- Closes the rear of a gripper's square tube and joins it to the spindle that turns the gripper.
- Datum: the spindle's axis and end face. Angles count from the dowel, anticlockwise as seen from the tube. The spindle is 30 mm across, with four M5 threads on a 20 mm circle at 45° and a 4 mm dowel at 10 mm radius, standing out 5 mm.
- Tube: 70 mm square outside, 64 mm inside. In the two walls at 90° and 270° it has 4.5 mm holes, 7 mm from its end and 7 mm to each side of the middle.
- A 5 mm lead runs parallel to the axis, 19.5 mm from it at 270°, into the tube.
- Loads: 54 N m of bending, 33 N m of twist.
- Rain must stay out. 10 a year.

All the gripper's load crosses a 30 mm circle, so the screws there come first. Four M5 screws at about 7 kN clamp with 28 kN. The joint opens at 28 x 30 / 8 = 105 N m, against 54. By friction it carries 28 x 0.15 x 10 = 42 N m, against 33, with the dowel besides.

The spindle sits 5 mm deep in a 30 mm seat, which centres it. The dowel's slot runs toward the axis, so it fixes the angle only.

A 4 mm flange covers the tube's end. Behind it a 63.6 mm square plug reaches 12 mm in, with 0.2 mm of play a side. Two M4 threads in each of two sides meet the tube's holes. The plug leaves 11 mm under the screw heads.

The lead gets a 6 mm hole, filled with sealant. It is milled from both ends of one 6061-T6 block; a welded cap would distort at the seat.

With only the lead's hole sealed, rain would still get in: through the 0.2 mm round the plug, which grows to 1.5 mm at the corners, and along the spindle to the M5 holes. So the plug's four sides are coated with the same sealant before the tube goes on, thickest at the corners, and the M4 screws go in while it is wet. A ring of it round the spindle, 5 mm from its end, fills the chamfer at the seat's mouth; the clamped faces stay dry.

CAD program (CadQuery, mm):

```python
"""Hand cap. z = 0 is the flange's outer face, and z runs into the tube; the spindle's end face lies at z = 5, and its dowel on +x."""

import cadquery as cq

PITCH = {3: 0.5, 4: 0.7, 5: 0.8, 6: 1, 8: 1.25, 10: 1.5, 12: 1.75, 14: 2, 16: 2, 20: 2.5}  # ISO coarse threads
CORE = {3: 2.5, 4: 3.3, 5: 4.2, 6: 5, 8: 6.8, 10: 8.5, 12: 10.2, 14: 12, 16: 14}  # tap drills
CLEAR = {3: 3.4, 4: 4.5, 5: 5.5, 6: 6.6, 8: 9, 10: 11, 12: 13.5, 14: 16, 16: 18, 20: 21}  # clearance drills
FIT = 0.04  # play of a spigot in its seat
LEAD = 0.5  # lead-in chamfer
SLOT_RUN = 2  # a dowel's slot is this much longer than wide

SLIP_RING = (30, 69, 40)
RING_LEAD = (5, -19.5)
HAND_CAP_T, HAND_CAP_SUNK = 4, 5
HAND_W, HAND_H, HAND_WALL, HAND_R = 70, 70, 3, 4
PLUG_L = 12
PLUG = HAND_W - 2 * HAND_WALL - 0.4  # silicone fills the play round it
SPINDLE_PCD = 20
DOWEL_D, DOWEL_DEPTH = 4, 5.5
TAP_D, TAP_DEPTH = 4, 8

flange = cq.Workplane("XY").rect(HAND_W, HAND_H).extrude(HAND_CAP_T).edges("|Z").fillet(HAND_R)
plug = (
    cq.Workplane("XY", origin=(0, 0, HAND_CAP_T))
    .rect(PLUG, PLUG)
    .extrude(PLUG_L)
    .edges("|Z")
    .fillet(HAND_R)
)

# silicone fills the chamfer at the seat's mouth
seat = cq.Workplane("XY").circle(SLIP_RING[0] / 2).extrude(HAND_CAP_SUNK)
body = (
    flange.union(plug)
    .cut(seat)
    .faces("<Z")
    .edges(cq.selectors.RadiusNthSelector(-1))
    .chamfer(LEAD)
)

screw_holes = (
    cq.Workplane("XY", origin=(0, 0, HAND_CAP_SUNK))
    .polarArray(SPINDLE_PCD / 2, 45, 360, 4)
    .circle(CLEAR[5] / 2)
    .extrude(HAND_CAP_T + PLUG_L - HAND_CAP_SUNK)
)

dowel_plane = cq.Workplane("XY", origin=(SPINDLE_PCD / 2, 0, HAND_CAP_SUNK))
dowel_slot = dowel_plane.slot2D(SLOT_RUN + DOWEL_D + FIT, DOWEL_D + FIT).extrude(DOWEL_DEPTH)
dowel_drill = dowel_plane.circle(DOWEL_D / 2 - 0.1).extrude(DOWEL_DEPTH + 1)

# the 5 mm lead is sealed into it with silicone
lead_way = (
    cq.Workplane("XY", origin=(0, RING_LEAD[1], 0))
    .circle((RING_LEAD[0] + 1) / 2)
    .extrude(HAND_CAP_T + PLUG_L)
)

taps = (
    cq.Workplane("XZ", origin=(0, PLUG / 2, HAND_CAP_T + 7))
    .pushPoints([(-7, 0), (7, 0)])
    .circle(TAP_D / 2)
    .extrude(TAP_DEPTH)
    .pushPoints([(-7, 0), (7, 0)])
    .circle(CORE[TAP_D] / 2)
    .extrude(TAP_DEPTH + 3 * PITCH[TAP_D])
)

result = (
    body.cut(screw_holes)
    .cut(dowel_slot)
    .cut(dowel_drill)
    .cut(lead_way)
    .cut(taps)
    .cut(taps.mirror("XZ"))
)
```
